This is the outer half of a toy robot's left arm, a bent limb that a child lifts by the hand, and 100,000 are needed a year. From the centre of the cuff's mouth (X forward along the forearm, Y up the upper arm, Z outward from the plane where it meets the inner half), the hand has a rounded triangular flange of 17 mm mean radius from X -3.35 to -2.15 and a body of 16.3 mm ahead of it, and must neither turn nor pull out. The shoulder is a ball of 10.5 mm radius at (-37.9, 27.7, -5.8) with a lug 9.6 mm wide at X -37.4, 2.2 mm thick about Z 0 from Y 6.8 up and thickened outward to Z 3.3 above Y 13.5; it passes on up to 45 mN m, and 2.3 mm screws come from the inner half at (-10, -2) and, through the lug, at (-37.4, 11).

Split on the plane through forearm and upper arm, the bent limb becomes two open shells that each draw straight out of a mould. ABS with 1.6 mm walls keeps the arm light, so little torque is needed to hold it up.

The screws come from the inner side, so this half has only blind pilot bosses and no screw hole shows on its visible face. The cuff's pilot runs on to the inside of the wall, at Z 15. If it stopped at Z 11, the boss would be solid for the last 4 mm before the wall, 5 mm across on a wall of 1.6 mm, and would leave a sink mark on that face.

The cuff's mouth is 0.15 mm larger in radius than the hand's body and smaller than its flange. A 1.4 mm bulkhead behind the flange traps it with 0.15 mm of play on each face, and the triangular shape stops the hand from turning.

One screw alone would let the arm twist on the shoulder's lug. A 1 mm rib across the upper arm therefore has a notch that fits the lug's thick part within 0.05 mm, and takes the posing torque. A 2 mm rib would be thicker than the 1.6 mm wall it stands on, and would leave a sink line on the visible face. 1 mm is enough: 45 mN m at 4.3 mm from the screw is 10 N, or about 3 MPa on a notch flank 1 mm by 3.3 mm, which ABS bears easily. The top is hollowed 0.15 mm clear of the ball.

The part in CadQuery (millimetres):

```python
"""Arm outer left. The functions draw the right arm's half, with Z outward; the mirror at the end puts this one below Z 0, so here outward is -Z."""

import math
import cadquery as cq

FINE_DRAFT = 0.6
PLAY = 0.15
BOSS_D, PILOT_D = 4.8, 1.9
ARM_TOE, ARM_SPLAY, ARM_WALL = 5, 21.5, 1.6
FOREARM, UPPER_ARM, ARM_OFFSET, UPPER_ARM_R = 37.4, 25.4, 5.3, (8.4, 6.6)
DOME_R, DOME_SINK = 10.5, 1
FOREARM_ROWS = [(0, 17.6, 1.2), (-0.6, 18.5, 1.2), (-2, 18.9, 1.2), (-5, 18.6, 1.2), (-10, 17.4, 1.1), (-17, 15.6, 0.9), (-24, 13.9, 0.6),
    (-31, 12.2, 0.4), (-37, 10.8, 0.2), (-41.5, 9.3, 0.1), (-45, 6.8, 0), (-47, 3.7, 0), (-47.6, 1.2, 0)]  # x, mean radius, lobe
CUFF_ROWS, CUFF_STEP = [*FOREARM_ROWS[:4], (-10, 17.6, 1.1), (-14, 16.8, 1)], (-14.8, 15.8, 1)
CUFF_SCREW = (-10, -2)
LUG_SCREW, LUG = (-FOREARM, 11), (9.6, 6.8, 22.5, 2.2)  # the lug's width, tip, root and thickness
LUG_PAD, LUG_RIB = (13.5, 24.5, 3.3), (14.6, 15.6)  # from, to and height of the thick root; the ribs that grip it
HAND_R = 16.3
HAND_LOBE = 1.2
HAND_FLANGE = (17, -2.15, -3.35)

HAND_ON_ARM = cq.Location((0, 0, 0), (0, 1, 0), 90)  # turns Z onto X


def slope(degrees):
    return math.tan(math.radians(degrees))


def prism(x0, x1, y0, y1, z0, z1, inset=0, draft=FINE_DRAFT):
    """A rectangle drawn from z0 to z1, narrowing by the draft."""
    end = inset + abs(z1 - z0) * slope(draft)
    return (
        cq.Workplane(origin=((x0 + x1) / 2, (y0 + y1) / 2, z0))
        .rect(x1 - x0 - 2 * inset, y1 - y0 - 2 * inset)
        .workplane(offset=z1 - z0)
        .rect(x1 - x0 - 2 * end, y1 - y0 - 2 * end)
        .loft(ruled=True)
    )


def rib(x0, x1, y0, y1, z0, z1):
    """A drafted rib from its root z0 to its tip z1, where it has that outline."""
    return prism(x0, x1, y0, y1, z0, z1, -abs(z1 - z0) * slope(FINE_DRAFT))


def peg(at, d, root, tip):
    """A round boss from its root down to its tip, where it is d across."""
    height = root - tip
    cone = cq.Solid.makeCone(d / 2, d / 2 + height * slope(FINE_DRAFT), height, cq.Vector(*at, tip), cq.Vector(0, 0, 1))
    return cq.Workplane(obj=cone)


def lobed(radius, lobe, z):
    """The rounded triangle of cuff and hand, its point toward -Y."""
    points = []
    for t in (math.radians(15 * k) for k in range(24)):
        out, along = radius + lobe * math.sin(3 * t), 3 * lobe * math.cos(3 * t)
        points.append(cq.Vector(out * math.cos(t) - along * math.sin(t), out * math.sin(t) + along * math.cos(t), z))
    return cq.Wire.assembleEdges([cq.Edge.makeSpline(points, periodic=True, parameters=list(range(25)))])


def pilot(at, mouth, bottom):
    """A cored hole with a lead-in, for a thread-forming screw."""
    r = PILOT_D / 2
    tip = r - (bottom - mouth) * slope(FINE_DRAFT)
    return (
        cq.Workplane("XZ", origin=(*at, 0))
        .polyline([(0, mouth), (r + 0.3, mouth), (r, mouth + 0.3), (tip, bottom), (0, bottom)])
        .close()
        .revolve(360, (0, 0), (0, 1))
    )


def forearm_loft(rows, inset=0, ruled=False):
    loft = cq.Solid.makeLoft([lobed(r - inset, lobe, x) for x, r, lobe in rows], ruled)
    return cq.Workplane(obj=loft.moved(HAND_ON_ARM))


def forearm_body(inset=0):
    """Outside, the cuff ends in a low step."""
    rows = FOREARM_ROWS
    if inset:
        return forearm_loft([rows[2], (-3.5, 18.8, HAND_LOBE), *((x + inset * max(0, 1.2 - r / 9), r, lobe) for x, r, lobe in rows[3:-1])], inset)
    return (
        forearm_loft(CUFF_ROWS)
        .union(forearm_loft([CUFF_ROWS[-1], CUFF_STEP]))
        .union(forearm_loft([(-13, 16.6, 1), *rows[5:]]))
    )


def upper_arm_body(inset=0):
    elbow, top = (r - inset for r in UPPER_ARM_R)
    shoulder, height = top - 0.9, UPPER_ARM + top - 0.6
    lean = math.atan2(elbow - shoulder, height - 9)
    bend = 40 * math.tan(lean / 2)
    crown = (top - 1) * math.tan((math.pi / 2 - lean) / 2)
    return (
        cq.Workplane(cq.Plane((-FOREARM, 0, 0), (0, 0, -1), (1, 0, 0)))
        .moveTo(0, 0)
        .lineTo(elbow, 0)
        .lineTo(elbow, 9 - bend)
        .tangentArcPoint((elbow - bend * math.sin(lean), 9 + bend * math.cos(lean)), relative=False)
        .lineTo(shoulder + crown * math.sin(lean), height - crown * math.cos(lean))
        .tangentArcPoint((shoulder - crown, height), relative=False)
        .lineTo(0, height)
        .close()
        .revolve(360, (0, 0), (0, 1))
    )


# The hollow half shell
half = cq.Workplane(origin=(-25, 5, 0)).box(70, 70, 30, centered=(True, True, False))
arm = (
    forearm_body().intersect(half)
    .union(upper_arm_body().intersect(half))
    .cut(forearm_body(ARM_WALL))
    .cut(upper_arm_body(ARM_WALL))
)

# Ribs and bosses, trimmed to stay under the skin.
# A notched rib grips the thick root of the dome's lug, so that the arm cannot twist on it.
seat = HAND_FLANGE[2] - PLAY
bulkhead = prism(seat - 1.4, seat, -25, 25, 20, 0, -0.1, 0.55).cut(
    cq.Workplane(cq.Plane((-9, 0, 0), (0, 0, -1), (1, 0, 0))).circle(27 / 2).extrude(9)
)
grip = rib(-FOREARM - 9, -FOREARM + 9, LUG_RIB[0] + 0.2, LUG_RIB[1] + 0.2, 9, 0)
forearm_skin, upper_arm_skin = forearm_body(ARM_WALL / 2), upper_arm_body(ARM_WALL / 2)
arm = (
    arm.union(bulkhead.intersect(forearm_skin))
    .union(peg(CUFF_SCREW, BOSS_D, 20, 0).intersect(forearm_skin))
    .union(peg(LUG_SCREW, BOSS_D, 20, LUG[3] / 2).intersect(upper_arm_skin))
    .union(grip.intersect(upper_arm_skin))
)

# The dome, and the side of the torso, as the arm sees them
arm_on_dome = (
    cq.Location((0, 0, ARM_OFFSET))
    * cq.Location((0, 0, 0), (0, 1, 0), -ARM_TOE)
    * cq.Location((0, 0, 0), (1, 0, 0), -ARM_SPLAY)
    * cq.Location((FOREARM, -UPPER_ARM, 0))
)
torso = cq.Plane(arm_on_dome.inverse)
dome = cq.Workplane(torso).workplane(offset=-DOME_SINK).sphere(DOME_R + PLAY)
torso_side = cq.Workplane(torso).workplane(offset=-9).center(0, -0.5).box(28, 29, 9.3, centered=(True, True, False))

cuff_opening = forearm_loft([(-2.6, HAND_R + PLAY, HAND_LOBE), (2, HAND_R + PLAY, HAND_LOBE)], ruled=True)
lug_root = prism(-FOREARM - LUG[0] / 2, -FOREARM + LUG[0] / 2, *LUG_PAD[:2], -LUG[3] / 2, LUG_PAD[2], -0.05, 7)

arm = (
    arm.cut(cuff_opening)
    .cut(dome)
    .cut(torso_side)
    .cut(lug_root)
    .cut(pilot(CUFF_SCREW, 0, 15))  # to the wall: a solid root would sink
    .cut(pilot(LUG_SCREW, LUG[3] / 2, 6.3))
)

result = arm.mirror("XY")
```
